- A strapped battery must not slide on a drone's smooth top deck, nor rest on the screw heads. This piece lies between them.
- The deck is flat and 30 mm wide. From its centre, y to the nose, it has four openings on the centre line, 8 mm wide and 20 mm long, at y = ±13.5 and ±40.5.
- Button heads, 5.7 mm in diameter and 1.65 mm high, stand at (±23.75, ±23.75), (±13.5, 68.5), (±17, -35) and (±17, -66).
- An antenna socket has its 6.5 mm hole at (0, -70); leave room for its nut.
- The battery presses with up to 100 N.
- Outdoor use, with sun and damp.
- 2,000 a year, fitted by hand.

What matters here is friction and height. EPDM rubber grips the battery and stands up to weather. At 3 mm thick it holds the battery 1.35 mm above the screw heads.

It squashes very little. The area resting on the deck is about 1,860 mm², so 100 N gives only 0.05 MPa.

The pad is a plain strip, 22 x 112 mm. Its edges stay 3.1 mm from the nearest screw heads, and its tail end stops 14 mm short of the antenna hole's centre. Over the deck openings, 7 mm of rubber still bears on each side.

A flat strip with one outline suits a steel-rule die, and self-adhesive stock needs no separate glue. The corners are rounded to R4.

The part in CadQuery (millimetres):

```python
"""Battery pad. Self-adhesive non-slip rubber under the battery."""

import cadquery as cq

PAD_T = 3  # keeps the battery off the screw heads
PAD_L, PAD_W, PAD_R = 112, 22, 4

pad = (
    cq.Workplane("XY")
    .rect(PAD_W, PAD_L)
    .extrude(PAD_T)
    .edges("|Z")
    .fillet(PAD_R)
)

result = pad
```
